- Holds a geared stepper and a home sensor under a robot's turning waist, 20 a year.
- Datum: waist axis; u runs toward the motor shaft, v across.
- Motor: shaft at u = 87.9 mm, pilot 22 mm, four M3 on a 28 mm circle at 45° to u.
- Hung from four standoffs with M4 studs at u = 69.9 and 105.9, v = ±26. To tighten the belt, the whole unit shifts up to 2 mm either way along u.
- Sensor: M8 × 1 barrel, upright at u = 22.5, facing a magnet on the pulley above. Tightening must not change the home angle.
- Belt pull: about 175 N along u at peak torque, 17 mm above this part.
- Keep clear of a fixed 22 mm cylinder on the waist axis.
- Indoors, behind covers.

Sensor and motor can share one part, because the belt's adjustment runs along a line through the waist axis. Tightening then moves the sensor only radially, and the home angle stays put.

The part is flat, so I laser-cut it from 4 mm 5052 aluminium. That thickness gives the M4 studs one diameter of thread, tapped in a jig, and the M8 × 1 barrel four turns before its lock nut.

The body is a 58 × 68 mm rectangle, which leaves 11 mm from the stud centres to the edges along u and 8 mm across. A 22.3 mm hole centres the motor on its pilot.

A tapered tongue reaches in to the sensor. It is 28 mm wide at its root and ends in an 8 mm radius round the barrel. Its tip stays 3.5 mm from the central cylinder, and 1.5 mm when the unit is shifted fully inward. The tongue carries only the sensor, so it needs no rib.

The part in build123d (millimetres):

```python
"""Motor plate."""

import math
from build123d import *

CLEAR = {2: 2.4, 2.5: 2.9, 3: 3.4, 4: 4.5, 5: 5.5}
GAP = 0.3


def corners(x, y):
    return [(x, y), (-x, y), (-x, -y), (x, -y)]


def polar(radius, angle):
    return radius * math.cos(math.radians(angle)), radius * math.sin(math.radians(angle))


def circle_of(diameter, count, start=0):
    return [polar(diameter / 2, start + k * 360 / count) for k in range(count)]


BELT_CENTRES = 87.92
MOTOR_PLATE_T = 4
MOTOR_PLATE = (58, 68)
MOTOR_POSTS = [(BELT_CENTRES + u, w) for u, w in corners(18, 26)]
MOTOR_PILOT = 22
MOTOR_SCREWS = circle_of(28, 4, 45)
HOME_R = 22.5


def shifted(points, centre):
    return [(centre[0] + x, centre[1] + y) for x, y in points]


def holes(points, d):
    with Locations(*points):
        Circle(d / 2, mode=Mode.SUBTRACT)


def tangent_outline(discs):
    """The outline that a band takes round discs (x, y, radius), given anticlockwise."""
    runs = []
    for (x0, y0, r0), (x1, y1, r1) in zip(discs, discs[1:] + discs[:1]):
        out = math.degrees(math.atan2(y1 - y0, x1 - x0) - math.acos((r0 - r1) / math.hypot(x1 - x0, y1 - y0)))
        runs += [(Vector(x0, y0) + polar(r0, out)), (Vector(x1, y1) + polar(r1, out))]
    with BuildSketch() as outline:
        Polygon(*[p for p, q in zip(runs, runs[1:] + runs[:1]) if (p - q).length > 1e-6], align=None)
        for x, y, r in discs:
            if r:
                with Locations((x, y)):
                    Circle(r)
    return outline.sketch


near = BELT_CENTRES - MOTOR_PLATE[0] / 2
tongue = tangent_outline([(HOME_R, 0, 8), (near + 1, -14, 0), (near + 1, 14, 0)])
with BuildPart() as plate:
    with BuildSketch():
        add(tongue)  # carries the home sensor
        holes([(HOME_R, 0)], 8)
        with Locations((BELT_CENTRES, 0)):
            RectangleRounded(*MOTOR_PLATE, 6)
        holes([(BELT_CENTRES, 0)], MOTOR_PILOT + GAP)
        holes(shifted(MOTOR_SCREWS, (BELT_CENTRES, 0)), CLEAR[3])
        holes(MOTOR_POSTS, 4)
    extrude(amount=MOTOR_PLATE_T)

result = plate.part
```
